We need the strip that a sliding saddle runs on, one on each side of a machine bed; 240 a year. Measure from the bed's centre plane. The bed offers a milled iron rib from 195 to 270 mm out, 945 mm long, which may be drilled and tapped from above. The saddle's sole slides 22 mm above the rib and is guided sideways by an upright edge at 295 mm. Two keepers per side, each 160 mm long, reach under the strip from outside as far as 274 mm and hold the saddle down. The sole is 674 mm long and may overrun the far end of the rib by 60 mm. Cutting can lift one side with 6 kN. Chips and cutting oil get past the wipers, and a worn strip must be replaceable.

The heights fix a thickness of 22 mm. I make the strip 100 mm wide, from 195 to 295, so it sits on the whole rib and overhangs it by 25 mm for the keepers. The keepers pull upward, so the strip is held by its screws, 230 mm out, and not by the rib's edge. With 6 kN on two keepers, about 54.5 mm outside the screws' line, the moment is 327 N m. Over 320 mm of length, less an 18 mm counterbore at each keeper, that bends the strip with only 14 MPa.

Chips call for a hard surface, so it is C45 bar, milled, induction hardened and ground on its four long faces. The length is 940 mm.

Six M10 screws at 170 mm pitch hold it. Their line lies 15 mm inward of the strip's middle, which puts it 230 mm out, near the middle of the rib. The heads sit in counterbores 11 mm deep, below the sliding face. Two 10 mm dowel holes, 680 mm apart on the same line, keep the guiding edge in place and let a new strip go back to it.

CAD program (FreeCAD, mm):

```python
"""Way, drawn about its own middle, with its underside on z = 0 and y pointing outward from the bed's centre plane."""

import FreeCAD as App
import Part
from FreeCAD import Vector

Z = Vector(0, 0, 1)
WAY_X = (1090, 2030)
WAY_Y = (195, 295)
WAY_Z = (576, 598)
WAY_DOWELS = [Vector(x, -15, 0) for x in (-340, 340)]      # about a way's middle
SCREWS = {4: (0.7, 4.5, 7, 3), 5: (0.8, 5.5, 8.5, 4), 6: (1, 6.6, 10, 5), 8: (1.25, 9, 13, 6), 10: (1.5, 11, 16, 8), 12: (1.75, 13.5, 18, 10), 16: (2, 17.5, 24, 14), 20: (2.5, 22, 30, 17)}


def bores(d, length, way, places):
    """Bores of one size, each running from its place along way."""
    return [Part.makeCylinder(d / 2, length, p, way) for p in places]


WAY_SCREWS = [Vector(x, -15, 11) for x in range(-425, 426, 170)]
_, clearance, head, _ = SCREWS[10]
grip = sunk = 11

length, width, height = WAY_X[1] - WAY_X[0], WAY_Y[1] - WAY_Y[0], WAY_Z[1] - WAY_Z[0]
way = Part.makeBox(length, width, height, Vector(-length / 2, -width / 2, 0))
way = way.cut(bores(clearance, grip, -Z, WAY_SCREWS))
way = way.cut(bores(head + 2, sunk, Z, WAY_SCREWS))
way = way.cut(bores(10, height, Z, WAY_DOWELS))

result = way.removeSplitter()
Part.show(result)
```
